- Sliding contact for a small reversing motor, two per motor, facing each other.
- Commutator: 4.2 mm diameter, greased, with a free track 2.6 mm long. It floats 0.25 mm forward and 0.05 mm back with the rotor. Datum: the rotor axis and the track's front end.
- It is fixed to a flat terminal, 3.6 mm wide, whose face lies 8.1 mm from the axis and looks toward it. Two 0.5 mm studs on that face, 1.8 mm apart and 1.25 mm along the track, get riveted.
- Contact force: 0.07 to 0.1 N, alike in both directions of rotation.
- Speed: 17,000 rpm, or 3.7 m/s at the track.
- Current: 0.6 A rated, 6 A at stall, which the user's drive must cut off.
- The housing's inner walls lie 6.3 mm to either side of the axis.
- For assembly the tip must be easy to lift with a pin.
- 600,000 a year.

If friction pushed across the leaf, force would change with direction. I therefore lay a straight leaf tangent to the commutator, so friction only pulls or pushes along it.

It is phosphor bronze, 0.1 mm thick and 1.5 mm wide, with a silver face for the contact. The width leaves at least 0.35 mm of track at each side, even at the ends of the rotor's float. The foot lies on the terminal with two 0.55 mm holes, then turns through 90° into the leaf.

The leaf sits straight but is formed 8° further in, which I estimate at 0.08 N, to be tested. Stress at the bend is 0.08 N x 8 mm / 0.0025 mm³ = 256 MPa, modest for spring-hard bronze.

Two slits, 0.15 mm wide and 7 mm long, divide the end into three fingers of 0.4 mm. If one bounces at a segment's edge, the others can still conduct. The tip runs 3 mm past the contact, where the assembly pin lifts it.

The part in FreeCAD (millimetres):

```python
"""Brush. A straight leaf, tangent to the commutator, so that friction runs along it either way; it ends in three fingers.

x = y = 0 is the rotor axis; z = 0 is the leaf's front edge, 0.5 mm behind the track's front end.
BRUSH_Z and TERMINAL_Z are counted from the motor's front face; they give the studs' height on the terminal and do not shape the brush.
"""

import math

import FreeCAD as App
import Part
from FreeCAD import Vector

HUB_D = 3.6
SEGMENT_T = 0.3
COMMUTATOR_D = HUB_D + 2 * SEGMENT_T
TERMINAL_X = 8.1
TERMINAL_Z = 27.4
SHOULDER_W = 3.6
BRUSH_Z, BRUSH_W, BRUSH_T, BRUSH_TIP, BRUSH_BEND = 28.2, 1.5, 0.1, 3, 0.3
FINGERS, FINGER_L, SLIT_W = 3, 7, 0.15
FINGER_PITCH = (BRUSH_W + SLIT_W) / FINGERS
RIVET_HOLE = 0.55
RIVET_PITCH = 1.8
RIVETS = [(side * RIVET_PITCH / 2, BRUSH_Z + BRUSH_W / 2 - TERMINAL_Z) for side in (1, -1)]

leaf = COMMUTATOR_D / 2
outer_bend = BRUSH_BEND + BRUSH_T
bend_centre = Vector(TERMINAL_X - outer_bend, leaf - BRUSH_BEND, 0)
diagonal = Vector(math.sqrt(0.5), math.sqrt(0.5), 0)

p1 = Vector(TERMINAL_X, -SHOULDER_W / 2, 0)
p2 = Vector(TERMINAL_X, leaf - BRUSH_BEND, 0)
p3 = Vector(TERMINAL_X - outer_bend, leaf + BRUSH_T, 0)
p4 = Vector(-BRUSH_TIP, leaf + BRUSH_T, 0)
p5 = Vector(-BRUSH_TIP, leaf, 0)
p6 = Vector(TERMINAL_X - outer_bend, leaf, 0)
p7 = Vector(TERMINAL_X - BRUSH_T, leaf - BRUSH_BEND, 0)
p8 = Vector(TERMINAL_X - BRUSH_T, -SHOULDER_W / 2, 0)
profile = Part.Wire([
    Part.LineSegment(p1, p2).toShape(),
    Part.Arc(p2, bend_centre + diagonal * outer_bend, p3).toShape(),
    Part.LineSegment(p3, p4).toShape(),
    Part.LineSegment(p4, p5).toShape(),
    Part.LineSegment(p5, p6).toShape(),
    Part.Arc(p6, bend_centre + diagonal * BRUSH_BEND, p7).toShape(),
    Part.LineSegment(p7, p8).toShape(),
    Part.LineSegment(p8, p1).toShape(),
])
brush = Part.Face(profile).extrude(Vector(0, 0, BRUSH_W))

slits = []
slit_start = -BRUSH_TIP - SLIT_W
slit_end = -BRUSH_TIP + FINGER_L
for i in range(1, FINGERS):
    z = i * FINGER_PITCH - SLIT_W / 2
    a = Vector(slit_start, 0, z - SLIT_W / 2)
    b = Vector(slit_end - SLIT_W / 2, 0, z - SLIT_W / 2)
    c = Vector(slit_end - SLIT_W / 2, 0, z + SLIT_W / 2)
    d = Vector(slit_start, 0, z + SLIT_W / 2)
    outline = Part.Wire([
        Part.LineSegment(a, b).toShape(),
        Part.Arc(b, Vector(slit_end, 0, z), c).toShape(),
        Part.LineSegment(c, d).toShape(),
        Part.LineSegment(d, a).toShape(),
    ])
    slits.append(Part.Face(outline).extrude(Vector(0, COMMUTATOR_D, 0)))

rivet_holes = [
    Part.makeCylinder(
        RIVET_HOLE / 2,
        2 * BRUSH_T,
        Vector(TERMINAL_X - 2 * BRUSH_T, y, BRUSH_W / 2),
        Vector(1, 0, 0),
    )
    for y, _ in RIVETS
]

result = brush.cut(slits + rivet_holes)
Part.show(result)
```
